Under the rim of a turning wafer, a line detector reads a shadow cast from above. Its housing is the part to design. Sizes run from the vertical light beam and from the housing's top face, which lies 5.5 mm below the wafer. Where two sizes across are given, the first runs inward and outward.

- Support: a face 18.5 mm outward, with M3 screws at 8 down, 6 either side, and 3 mm dowels at 4 down, on the middle line and 13 to the left, seen from the front.
- Circuit board: lies 18 mm down, held by M2.5 screws at ±9 and ±12.5 mm. The detector on it stands 15.5 mm high. It needs 22 x 12.5 mm free, with corners of radius 2.5 mm, and over the lowest 5 mm 27 x 16 mm, with corners of radius 3 mm and the middle 0.5 mm outward of the beam.
- Glass filter 25 x 15 x 1 mm, with corners of radius 2 mm, over the detector, flush at most.
- A sheet cover surrounds the lowest 6.5 mm: 35.6 mm wide inside, its front 17.8 mm inward of the beam.
- Fitters must see the beam's line and 4.5 mm either way, and be able to blow the detector clean.
- 300 a year.

Stray light and position matter here, not load. I mill the housing from aluminium and anodise it black. It measures 36 x 35 x 18 mm, which leaves 0.3 mm to the cover at the front and sides.

A 22 x 12.5 mm shaft goes right through for light and detector, and widens below for the detector's foot. The filter lies in a seat 1 mm deep, flush with the top, on a ledge that carries 1.5 mm of it at front and back and 1.25 mm at the sides. The board screws on from below and closes the shaft.

Two blind dowel holes fix the housing to its support, and the M3 threads beside them stop 1 mm short of the shaft.

A V-groove 0.8 mm deep crosses the top at the beam's line. Marks on both sides repeat it and show the 4.5 mm range. From the front a 5 mm hole leads into the shaft for blowing it clean; a recess with two M2 threads takes a lid that keeps it dark. The hole opens beside the detector, 3 mm below its face, and the shaft alone leaves no sure gap for the air to rise. So a groove 4 mm wide and 1 mm deep runs up the shaft's front wall, from the hole to the filter's ledge. Board and glass close the shaft, so the air needs a way out as well: an M3 hole through the right side into the shaft, 7 mm outward of the beam and 8 mm down, with a groove 3 mm wide and 0.7 mm deep from it up to the ledge. A short set screw shuts this hole when it isn't in use, and keeps it dark; the thread ends 5 mm in, so that the screw can't reach the detector. The glass still rests on 0.5 mm at both grooves.

CAD program (build123d, mm):

```python
"""Detector housing: x runs outward from the beam, so that the front looks LEFT; z runs up from the underside, 18 mm below the top face.

DETECTOR_Z, GAP_Z, DETECTOR_SCREW_Z and the second figures of NECK_DOWELS are heights in the machine, where the underside lies at 172.
"""

from build123d import *

UP, DOWN, RIGHT, LEFT, BACK, FRONT = (0, 0, 1), (0, 0, -1), (1, 0, 0), (-1, 0, 0), (0, 1, 0), (0, -1, 0)
BOTH = (-1, 1)
CUT = Mode.SUBTRACT
PITCH = {2: 0.4, 2.5: 0.45, 3: 0.5, 4: 0.7, 5: 0.8, 6: 1, 8: 1.25}
DOWEL_D, REAM_STOCK = 3, 0.1  # ISO 2338 m6 pins in H7 holes
TOWER_W = 35
DETECTOR_X = -17.5
NECK_X = 18.5
DETECTOR_Z = 172
GAP_Z = 190
LID_T = 1.5
LID_W = 33
LID_R = 3
DETECTOR_LID_H, DETECTOR_LID_SCREWS = 16, [(s * 12.5, -4) for s in BOTH]
DETECTOR_SCREWS, DETECTOR_SCREW_Z, DETECTOR_BOARD_HOLES = (-6, 6), 182, (9, 12.5)
INDEX_DEPTH = 0.8
MARK_REACH, MARK_DROP, MARK_DEPTH = 4.5, 2, 0.25
MARKS = [((0, 0), (0, MARK_DROP)), ((-MARK_REACH, MARK_DROP), (MARK_REACH, MARK_DROP)),
         ((MARK_REACH, MARK_DROP), (MARK_REACH, 2 * MARK_DROP))]  # ends of the lines: x from the beam, and drop below the top face
BLOW_HOLE = 5
NECK_DOWELS = [(0, 186), (13, 186)]
GLASS_L, GLASS_W, GLASS_T = 25, 15, 1
LIGHT_SHAFT = (22, 12.5)
DETECTOR_ROOM = (27, 16, 5)
BLOW_HOLE_Z = 10
BLOW_GROOVE, OUT_GROOVE, GROOVE_R = (4, 1), (3, 0.7), 1.1  # width, depth; corners for a 2 mm cutter
OUT_X, OUT_THREAD = 7, 5  # the air's way out, and the depth of its M3 thread


def corners(x, y):
    return [(x, y), (-x, y), (-x, -y), (x, -y)]


def level(points, z, about=(0, 0)):
    """Plan points round a centre, at a height."""
    return [(about[0] + x, about[1] + y, z) for x, y in points]


def facing(point, way=UP):
    """A work plane that looks along way; on an upright face its y points up."""
    return Plane(origin=point, z_dir=way, x_dir=(1, 0, 0) if abs(way[2]) == 1 else (-way[1], way[0], 0))


def seats(points, way=UP):
    return [facing(point, way).location for point in points]


def on_face(points, origin, way):
    return [tuple(facing(origin, way).from_local_coords(point)) for point in points]


def slab(width, length, height, radius=0, at=(0, 0, 0), way=UP, mode=Mode.ADD):
    """A rectangle, extruded along way (against it if the height is negative)."""
    with BuildSketch(facing(at, way)) as outline:
        RectangleRounded(width, length, radius) if radius else Rectangle(width, length)
    extrude(outline.sketch, amount=height, dir=way, mode=mode)


def drill(points, way, diameter, depth):
    """Holes into a face that looks along way."""
    with Locations(*seats(points, way)):
        Cylinder(diameter / 2, depth, align=(Align.CENTER, Align.CENTER, Align.MAX), mode=CUT)


def tap(points, way, size, depth):
    """Blind threads, drilled two pitches deeper."""
    drill(points, way, size - PITCH[size], depth + 2 * PITCH[size])
    drill(points, way, size, depth)


def dowel_holes(points, way, depth, diameter=DOWEL_D):
    """Blind reamed holes, drilled a little deeper."""
    drill(points, way, diameter - REAM_STOCK, depth + 0.6)
    drill(points, way, diameter, depth)


def engrave(start, end, way, depth):
    """A line as a pointed 90 degree cutter leaves it."""
    line = Vector(end) - Vector(start)
    with BuildSketch(Plane(Vector(start) + line / 2, x_dir=line, z_dir=way)) as mouth:
        SlotCenterToCenter(line.length, 2.1 * depth)
    extrude(mouth.sketch, amount=-depth, taper=45, mode=CUT)


SIDE_MARKS = {way: [[(x, way[1] * TOWER_W / 2, GAP_Z - DETECTOR_Z - drop) for x, drop in line] for line in MARKS] for way in (FRONT, BACK)}


def lid_seat(width, height, screws, at, way):
    slab(width + 0.3, height + 0.3, -LID_T, LID_R, at, way, CUT)
    tap(on_face(screws, at, way), way, 2, 4.7)


height = GAP_Z - DETECTOR_Z
with BuildPart() as housing:
    slab(NECK_X - DETECTOR_X, TOWER_W, height, 0, ((NECK_X + DETECTOR_X) / 2, 0, 0))
    chamfer(housing.edges().filter_by(Axis.Z), 0.5)
    with BuildSketch(Plane.XZ):  # index line of the wafer's rim
        Polygon((-INDEX_DEPTH, height), (0, height - INDEX_DEPTH), (INDEX_DEPTH, height), align=None)
    extrude(amount=TOWER_W, both=True, mode=CUT)
    for way, lines in SIDE_MARKS.items():
        for line in lines:
            engrave(*line, way, MARK_DEPTH)
    slab(GLASS_L + 0.2, GLASS_W + 0.2, -GLASS_T, 2, (0, 0, height), mode=CUT)  # filter seat
    slab(*LIGHT_SHAFT, height, 2.5, mode=CUT)
    slab(*DETECTOR_ROOM, 3, ((NECK_X + DETECTOR_X) / 2, 0, 0), mode=CUT)
    lid_seat(LID_W, DETECTOR_LID_H, DETECTOR_LID_SCREWS, (DETECTOR_X, 0, height / 2), LEFT)
    drill([(DETECTOR_X, 0, BLOW_HOLE_Z)], LEFT, BLOW_HOLE, 12)  # for blowing the detector clean
    # A groove in the front wall leads the air up to the detector's face, one in the right wall down to its way out
    slab(LIGHT_SHAFT[0], BLOW_GROOVE[0], height - BLOW_HOLE_Z, GROOVE_R, (-BLOW_GROOVE[1], 0, BLOW_HOLE_Z), mode=CUT)
    slab(OUT_GROOVE[0], LIGHT_SHAFT[1], height - BLOW_HOLE_Z, GROOVE_R, (OUT_X, -OUT_GROOVE[1], BLOW_HOLE_Z), mode=CUT)
    way_out = [(OUT_X, -TOWER_W / 2, BLOW_HOLE_Z)]
    drill(way_out, FRONT, 3 - PITCH[3], TOWER_W / 2)
    drill(way_out, FRONT, 3, OUT_THREAD)  # for the set screw that shuts it
    tap([(NECK_X, y, DETECTOR_SCREW_Z - DETECTOR_Z) for y in DETECTOR_SCREWS], RIGHT, 3, 5.5)
    dowel_holes([(NECK_X, y, z - DETECTOR_Z) for y, z in NECK_DOWELS], RIGHT, 5)
    tap(level(corners(*DETECTOR_BOARD_HOLES), 0), DOWN, 2.5, 5.2)

result = housing.part
```
